Background: a shaft in a valve's switch box turns 90°, and at each end of its travel one of these presses a microswitch. The two face each other on the shaft, the upper one upside down.

- Shaft: external splines of 40 teeth, module 0.3, 12.6 mm over the teeth, with a plain 11.2 mm land between the two splines.
- The parts' facing sides are 8.4 mm apart. A spring of 16 mm inside diameter between them pushes with about 4.5 N and must stay centred.
- Setting by hand: push one off its spline toward the other, turn it, let go. It must not slip past its switch, whose roller covers the 4 mm inward from the part's outer side.
- Switch: 5 mm roller, its tip resting 9.5 mm from the axis. It must be pressed at least 1 mm at the end of travel, even when set 13.5° short of full press, with 4.5° of further error.
- Wires pass 13 mm from the axis.
- 10,000 a year.

Fine teeth, a lobe and a hub in one small piece, 10,000 a year: injection moulding in polycarbonate, which is tough enough for teeth that are pushed on and off. One mould serves both places, since the part works either way up.

The plate is 3 mm thick with a 9.5 mm base radius, so the roller just rests on it. The lobe is an arc of 4 mm radius reaching 11.3 mm, a rise of 1.8 mm, and clears the wires by 1.7 mm. At 13.5° off centre it still presses the switch 1.4 mm; at 18° it presses 1.0 mm.

The 40 internal teeth give 9° steps. A hub 15.8 mm across and 2.5 mm high centres the spring. Two hubs facing each other leave 8.4 − 5 = 3.4 mm of push: enough to free the 3 mm teeth, but the hubs meet before the plate leaves its roller. The hub's bore is 13.5 mm at its root, so it passes over the shaft's teeth.

The model, in build123d:

```python
"""Switch cam. Set by pushing it off its spline, against the spring, and turning it."""

from math import acos, cos, pi, radians, sin, tan
from build123d import *

SLIP = 0.1
DRAFT = 2
SPLINE = (0.3, 40)
TRIP_T = 3
TRIP_R = 9.5
TRIP_LIFT = 1.8
LOBE_R = 4
SPLINE_D = SPLINE[0] * (SPLINE[1] + 2)
TRIP_HUB = (15.8, 2.5)  # the hubs meet before a cam leaves its switch
LOBE_X, TRIP_STEP = TRIP_R + TRIP_LIFT - LOBE_R, 360 / SPLINE[1]
UP = (Align.CENTER, Align.CENTER, Align.MIN)
CUT = Mode.SUBTRACT


def boss(d, height, draft=DRAFT, mode=Mode.ADD):
    Cone(d / 2, d / 2 - height * tan(radians(draft)), height, align=UP, mode=mode)


def gear(module, teeth, backlash, grow=0):
    """Involute outline, 20 degrees, with a tooth on +X; grow moves tips and roots outward."""
    pitch_r = module * teeth / 2
    base, root, tip = pitch_r * cos(radians(20)), pitch_r - 1.25 * module + grow, pitch_r + module + grow
    start = base if base > root + SLIP else root
    involute = lambda r: tan(acos(min(base / r, 1))) - acos(min(base / r, 1))

    def point(r, tooth, side):
        a = 2 * pi * tooth / teeth + side * ((pi * module / 2 - backlash) / (2 * pitch_r) + involute(pitch_r) - involute(r))
        return r * cos(a), r * sin(a)

    with BuildSketch() as s:
        with BuildLine():
            for k in range(teeth):
                for side in (-1, 1):
                    if start > root:
                        Line(point(root, k, side), point(start, k, side))
                    ThreePointArc([point(r, k, side) for r in (start, pitch_r, tip)])
                RadiusArc(point(tip, k, 1), point(tip, k, -1), tip)
                RadiusArc(point(root, k + 1, -1), point(root, k, 1), root)
        make_face()
    return s.sketch


with BuildPart() as p:
    with BuildSketch():
        Circle(TRIP_R)
        with Locations((LOBE_X, 0)):
            Circle(LOBE_R)
    extrude(amount=TRIP_T)
    extrude(Rot(0, 0, TRIP_STEP / 2) * gear(*SPLINE, -SLIP, SLIP), TRIP_T, dir=(0, 0, 1), mode=CUT)
    with Locations((0, 0, TRIP_T)):
        boss(*TRIP_HUB, 3)
        boss(SPLINE_D + 0.9, TRIP_HUB[1], -3, CUT)

result = p.part
```
